A toothed belt's end lies in a small bronze housing. Your part meshes with its teeth and passes the pull, up to 100 N, to the housing.

Heights run from the belt's pitch line toward its teeth, lengths from the housing's stop. The belt is 10 mm wide with 2 mm pitch; its back lies on a flat at -0.38, its lands at 0.25 and its round tooth tips at 0.95, each tooth being 1.2 wide. The chamber is 10.5 wide and 12.8 long, open behind, with its roof at 3.3 and the roof's edges rounded R0.5. The stop face covers heights from 1.2 to the roof. An M3 grub screw presses from the roof at 6.3 mm.

With that screw loose, the belt must slide in freely under your part. Dry indoor use, 6,000 a year.

The teeth run straight across the belt, so a long toothed profile can be sawn into plates 9.5 mm wide, with no cutting of single teeth. Aluminium 6061-T6 is strong enough: six grooves share 100 N, about 17 N each, and the 0.7 mm ribs between them see 17 / (0.7 x 9.5) = 2.6 MPa in shear.

Six grooves at 2 mm pitch make a plate 12.6 mm long, which fits the 12.8 mm chamber and butts against the stop. The grooves are R0.65 and 0.76 deep, slightly larger than the belt's teeth.

The plate is 2.05 mm thick. Lifted against the roof, and 0.5 mm back from the stop to clear the rounded edge there, it leaves 1.63 mm for a belt of 1.33 mm; its tail then stands 0.3 mm out of the open back. Pressed down, it meets the stop over 1.1 mm of its height. Behind the grooves, 1.3 mm of metal takes the grub screw.

The part in CadQuery (millimetres):

```python
"""Clamp plate. z = 0 is the belt's pitch line, with the teeth toward -z; y = 0 is the plate's middle, with the stop at y = -6.3."""

import cadquery as cq

PITCH = 2
BELT_LAND = 0.254
GROOVE_R, GROOVE_DEEP = 0.65, 0.76
PLATE_L, PLATE_W, PLATE_Z, PLATE_GROOVES = 12.6, 9.5, -2.3, 6

grooves = (
    cq.Workplane("YZ", origin=(0, 0, GROOVE_R - GROOVE_DEEP - BELT_LAND))
    .rarray(PITCH, 1, PLATE_GROOVES, 1)
    .circle(GROOVE_R)
    .extrude(PLATE_W / 2, both=True)
)

plate = (
    cq.Workplane("XY", origin=(0, 0, PLATE_Z))
    .box(PLATE_W, PLATE_L, -BELT_LAND - PLATE_Z, centered=(True, True, False))
    .cut(grooves)
)

result = plate
```
